Where a robot's mast comes up through its plastic deck, rain must stay out, although deck and mast move a little against each other in heat and over bumps.

The mast is a coated aluminium pipe, 114.3 mm across and upright. The deck is level there, 3 mm thick, with a round hole of 120.3 mm about the same axis. Your part is slid down over the mast and bonded to the deck. Use an O-ring of 114 x 3 mm toward the pipe. The neighbouring parts leave a radius of 115 mm free round the axis, and the first thing on the mast is 163 mm above the deck.

There is no load beyond a careless hand. Sun, rain and -20 to +40 °C. 30 a year.

A ring with an inner groove could be turned, but only from a disc 160 mm across, most of which would become chips. At 30 a year, sintering it in nylon powder needs no tool and makes the groove in the same step. It is painted against sunlight.

The bore is 115.1 mm, 0.4 mm clear of the pipe all round, so the deck can shift a little before the collar touches. The groove is 3.5 mm wide, and its floor lies 2.4 mm from the pipe. That squeezes the 3 mm cord by a fifth. It sits 14 mm up, above standing water.

The foot is 160 mm across. Outside the deck's hole that leaves a bonding ring almost 20 mm wide. The outside steps inward to 122 mm at the top, 34 mm up, so water runs outward, and 3 mm radii soften the steps.

The part in FreeCAD (millimetres):

```python
"""Mast collar."""

import FreeCAD as App
import Part
from FreeCAD import Vector

MAST_D = 114.3
RING_GROOVE = (2.4, 3.5)
COLLAR_RING_Z = 14


def turned(profile):
    """A solid of revolution about z from (radius, z) points."""
    points = [Vector(r, 0, z) for r, z in profile]
    face = Part.Face(Part.makePolygon(points + points[:1]))
    return face.revolve(Vector(0, 0, 0), Vector(0, 0, 1), 360)


bore = MAST_D / 2 + 0.4
collar = turned([(bore, 0), (80, 0), (79, 5), (74, 8), (73, 19), (70, 23), (64, 25), (61, 34), (bore, 34)])
edges = [e for e in collar.Edges if isinstance(e.Curve, Part.Circle) and 62 < e.Curve.Radius < 79.5]
collar = collar.makeFillet(3, edges)
groove = Part.makeCylinder(
    MAST_D / 2 + RING_GROOVE[0], RING_GROOVE[1], Vector(0, 0, COLLAR_RING_Z - RING_GROOVE[1] / 2)
)
collar = collar.cut(groove)

result = collar
Part.show(result)
```
